- Job: joins lens, image sensor and housing at the front of a 29 x 29 mm machine vision camera, and fixes the distance from lens to sensor.
- Datum: x from the lens shoulder rearward; y and z from the optical axis.
- Lens: 1 inch x 32 male thread, 4 mm long.
- Window 14 mm across, 1 mm thick, front face at x = 6.5. Sensor package 12 x 10 mm, glass at x = 11.2.
- Silicone gasket 14 mm across, squeezed from 4.5 to 3.7 mm between window and sensor glass; it holds the window on its seat.
- Sensor board with its shim bears at x = 14.41. M1.6 screws at y ±10, z 4 and -10; 2.5 mm dowels at y ±10.2, z 0.
- Base: 2 mm thick tongue, 13.9 mm wide, outer face at z = 14.5, M2 screws at x = 9.4, y ±3.8.
- Cover: 0.8 mm sheet from x = 6.7, M1.6 screws at x = 9.25, z = -7.2.
- Mounting plate on z = 14.5: M3 screws at x = 8, y ±11, reaching 5.5 mm in, each pulling up to 1,030 N.
- Dry, dusty air; the block earths the sensor board. 1,000 a year.

Focus and tilt depend on the lens shoulder and the sensor's seats, so both are in one piece, milled from aluminium 6061-T6. Four 4.6 mm bosses rise from the rear face at x = 12 to 14.41 and carry the board clear of that face.

Along the axis the bores step: the lens thread's bore to 5.6 mm, an 11 mm light opening, then a 14.4 mm bore for the window. The 0.9 mm web between is the window's seat. From x = 10.9 the bore widens to 16.2 mm, because the sensor's corners span 15.6 mm.

The dowel holes are 2.49 mm for a press fit, with a 2.3 mm drill hole running deeper.

The M3 holes start behind the lens thread's bore, so they can have 6.3 mm of full thread. At 1,030 N over about 5 mm engaged, with half of the thread's surface carrying, the shear is some 44 MPa.

A 14 mm slot takes the tongue, and a rebate sets the cover flush. The block is anodised, with bosses and contact seats masked so that they conduct. The dowel holes are masked too, because the coating would narrow them and spoil the press fit.

The model, in FreeCAD:

```python
"""Front block."""

import math
import FreeCAD as App
import Part
from FreeCAD import Vector


class Tapped:
    """A blind hole; depth of full thread."""

    def __init__(self, d, pitch, depth):
        self.d, self.pitch, self.depth = d, pitch, depth


X, Y, Z = Vector(1, 0, 0), Vector(0, 1, 0), Vector(0, 0, 1)
EDGE, LEAD = 0.2, 0.3  # broken edges, lead-in chamfers
MOUNT_D = 25.4
MOUNT_PITCH = 25.4 / 32
CS_DISTANCE = 12.526
SIDE, CAMERA_L, NOSE_D, NOSE_L = 29, 57, 28, 2
HALF = SIDE / 2
COVER_T = 0.8
COVER_BEND = 0.8
COVER_CORNER = 2.2
SEAT_CORNER = 2.5
COVER_FROM, COVER_TO, RAIL_Z = 6.5, 55, 9.5  # the cover's opening: front and rear in x, and the z where its sides end
INNER, CORNER = HALF - COVER_T, COVER_BEND + COVER_T
COVER_SCREW_X = (COVER_FROM + 2.75, COVER_TO - 2.75)
COVER_SCREW_Z = -7.2
PLATE_X = 4.5
EAR_SCREW_X = 3.5
EAR_SCREW_Y = 11


def both_sides(corners):
    """An outline from its corners (u, v, radius) on the +v side."""
    return corners + [(u, -v, r) for u, v, r in reversed(corners)]


MOUNT_TAP, MOUNT_CORE, MOUNT_DEPTH, APERTURE_D = Tapped(MOUNT_D, MOUNT_PITCH, 4.3), 24.6, 5.6, 11
WINDOW_X = 6.5
WINDOW_T = 1
WINDOW_BORE = 14.4
CCD_T = 3.3
CCD_GLASS = 0.75
CCD_IMAGE_DEPTH = 1.9
IMAGE_X = CS_DISTANCE + (WINDOW_T + CCD_GLASS) / 3
CCD_X = IMAGE_X - CCD_IMAGE_DEPTH
SENSOR_BOARD_X = CCD_X + CCD_T
CCD_ROOM_D, CCD_ROOM_X = 16.2, 10.9
SHIM_T = 0.1
BLOCK_END, FLOOR_Z = 12, 12.5
BOSS_D, BOSS_X = 4.6, SENSOR_BOARD_X - SHIM_T
SENSOR_Y, SENSOR_Z = 10, (4, -10)
SENSOR_SCREWS = [(s * SENSOR_Y, z) for z in SENSOR_Z for s in (1, -1)]
DOWEL_D = 2.5
DOWEL_Y = 10.2
DOWEL_DEPTH = 3.7
DOWEL_TIGHT = 0.01
DOWELS = [(s * DOWEL_Y, 0) for s in (1, -1)]
DOWEL_SEAT, DOWEL_CORE, DOWEL_CORE_DEPTH = DOWEL_D - DOWEL_TIGHT, 2.3, DOWEL_DEPTH + 0.6
TONGUE_W, TONGUE_CORNER, TONGUE_SCREW_X, TONGUE_SCREW_Y = 14, 2.2, 9.4, 3.8
SENSOR_TAP, COVER_TAP, TONGUE_TAP, EAR_TAP = Tapped(1.6, 0.35, 4.3), Tapped(1.6, 0.35, 3.8), Tapped(2, 0.4, 3.6), Tapped(3, 0.5, 6.3)
BLOCK_RIM = [(HALF, HALF, LEAD), (-HALF, HALF, LEAD), (-HALF, -HALF, CORNER), (HALF, -HALF, CORNER)]  # y, z
COVER_INSIDE = [(INNER, HALF, 0), (-INNER, HALF, 0), (-INNER, -INNER, COVER_BEND), (INNER, -INNER, COVER_BEND)]  # y, z
COVER_SEAT = [(y, z, r and SEAT_CORNER) for y, z, r in COVER_INSIDE]  # clear of the bends, so that the legs spring onto it
COVER_SIDE = [(COVER_FROM, RAIL_Z, COVER_CORNER - 0.1), (COVER_FROM, -SIDE, 0), (COVER_TO, -SIDE, 0), (COVER_TO, RAIL_Z, 0)]  # x, z
TONGUE_SLOT = both_sides([(COVER_FROM, TONGUE_W / 2, TONGUE_CORNER), (BLOCK_END, TONGUE_W / 2, 1.8),
                          (BLOCK_END, SIDE, 0), (BLOCK_END + SIDE, SIDE, 0)])


def outline(corners, u_dir, v_dir, origin):
    """A face from square corners (u, v, radius)."""
    points = [origin + u_dir * u + v_dir * v for u, v, _ in corners]
    bends = []
    for i, point in enumerate(points):
        radius = corners[i][2]
        back = (points[i - 1] - point).normalize()
        ahead = (points[(i + 1) % len(points)] - point).normalize()
        middle = point + (back + ahead) * (radius * (1 - math.sqrt(0.5)))
        bends.append((point + back * radius, middle, point + ahead * radius))
    edges = []
    for i, (start, middle, end) in enumerate(bends):
        edges.append(Part.LineSegment(bends[i - 1][2], start).toShape())
        if corners[i][2]:
            edges.append(Part.Arc(start, middle, end).toShape())
    return Part.Face(Part.Wire(edges))


def core_depth(hole):
    """How deep the tap drill's full diameter goes."""
    return hole.depth + 1.6 * hole.pitch


def tapped_hole(hole, at, way):
    """A blind tapped hole that runs in from a face that looks way, with the point of a 140 degree drill."""
    core, deep = hole.d - hole.pitch, core_depth(hole)
    thread = Part.makeCylinder(hole.d / 2, hole.depth, at, -way)
    drill = Part.makeCylinder(core / 2, deep, at, -way)
    point = Part.makeCone(core / 2, 0, core / 2 * math.tan(math.radians(20)), at - way * deep, -way)
    return thread.multiFuse([drill, point])


block = outline(BLOCK_RIM, Y, Z, Vector(NOSE_L, 0, 0)).extrude(X * (BLOCK_END - NOSE_L))
# Rebate for the cover
rebate = outline(COVER_SIDE, X, Z, Vector(0, -SIDE, 0)).extrude(Y * (2 * SIDE))
rebate = rebate.cut(outline(COVER_SEAT, Y, Z, Vector(0, 0, 0)).extrude(X * CAMERA_L))
block = block.cut(rebate)
nose = Part.makeCylinder(NOSE_D / 2, NOSE_L, Vector(0, 0, 0), X)
bosses = [Part.makeCylinder(BOSS_D / 2, BOSS_X - BLOCK_END, Vector(BLOCK_END, y, z), X) for y, z in SENSOR_SCREWS]
block = block.multiFuse([nose] + bosses).removeSplitter()
# CS thread, light aperture, window seat and the sensor's room
for d, start, end in ((MOUNT_D, 0, MOUNT_TAP.depth), (MOUNT_CORE, 0, MOUNT_DEPTH), (APERTURE_D, 0, WINDOW_X),
                      (WINDOW_BORE, WINDOW_X, BLOCK_END), (CCD_ROOM_D, CCD_ROOM_X, BLOCK_END)):
    block = block.cut(Part.makeCylinder(d / 2, end - start, Vector(start, 0, 0), X))
block = block.cut(outline(TONGUE_SLOT, X, Y, Vector(0, 0, FLOOR_Z)).extrude(Z * (HALF - FLOOR_Z)))
holes = [(SENSOR_TAP, Vector(BOSS_X, y, z), X) for y, z in SENSOR_SCREWS]
for s in (1, -1):
    holes += [(COVER_TAP, Vector(COVER_SCREW_X[0], s * INNER, COVER_SCREW_Z), Y * s),
              (TONGUE_TAP, Vector(TONGUE_SCREW_X, s * TONGUE_SCREW_Y, FLOOR_Z), Z),
              (EAR_TAP, Vector(PLATE_X + EAR_SCREW_X, s * EAR_SCREW_Y, HALF), Z)]
for hole, at, way in holes:
    block = block.cut(tapped_hole(hole, at, way))
for y, z in DOWELS:
    at = Vector(BLOCK_END, y, z)
    block = block.cut(Part.makeCone(DOWEL_SEAT / 2 + EDGE, DOWEL_SEAT / 2, EDGE, at, -X))
    block = block.cut(Part.makeCylinder(DOWEL_SEAT / 2, DOWEL_DEPTH, at, -X))
    block = block.cut(Part.makeCylinder(DOWEL_CORE / 2, DOWEL_CORE_DEPTH, at, -X))

result = block.removeSplitter()
Part.show(result)
```
